- Job: carry heat from a switch chip on a plug-in card to the heat sink above it.
- Below: the chip's flat lid, 17 mm square, giving off 4 W.
- Above: the sink's flat aluminium base, which covers the whole lid. The sink floats on springs, so the gap is whatever this part makes it, up to 1 mm.
- Load: 15.6 N, centred on the lid, for the life of the card.
- Temperature drop across the part: at most 3 K.
- It must stay on the sink while the sink is turned over and set on the chip.
- Surroundings: server air at 40 °C; chip below 100 °C.
- Quantity: 30,000 a year.

The drop allowed is 3 K at 4 W, so the joint may have 0.75 K/W. A soft silicone sheet filled with ceramic, at 3 W/mK, does this if it is thin. At 0.5 mm over the lid's area the drop is 4 x 0.0005 / (3 x 0.000288) = 2.3 K. A 1 mm sheet would double that and fail.

Grease would conduct better, but it smears when the sink is handled. This sheet is tacky on both faces, so it holds to the sink without glue.

The outline is the lid's own 17 mm square: smaller wastes contact area, and larger only hangs over the edge. The springs press it at 15.6 / 288 = 54 kPa, and a soft grade (Shore OO 40) lets it follow both faces.

A steel-rule die cuts it from strip. The corners have a 1 mm radius, and the thickness is the stock's own.

The part in FreeCAD (millimetres):

```python
"""Thermal pad."""

import FreeCAD as App
import Part
from FreeCAD import Vector

PAD_W, PAD_R, PAD_T = 17, 1, 0.5

pad = Part.makeBox(PAD_W, PAD_W, PAD_T, Vector(-PAD_W / 2, -PAD_W / 2, 0))
upright = [e for e in pad.Edges if abs(e.tangentAt(e.FirstParameter).z) > 0.99]
result = pad.makeFillet(PAD_R, upright)

Part.show(result)
```
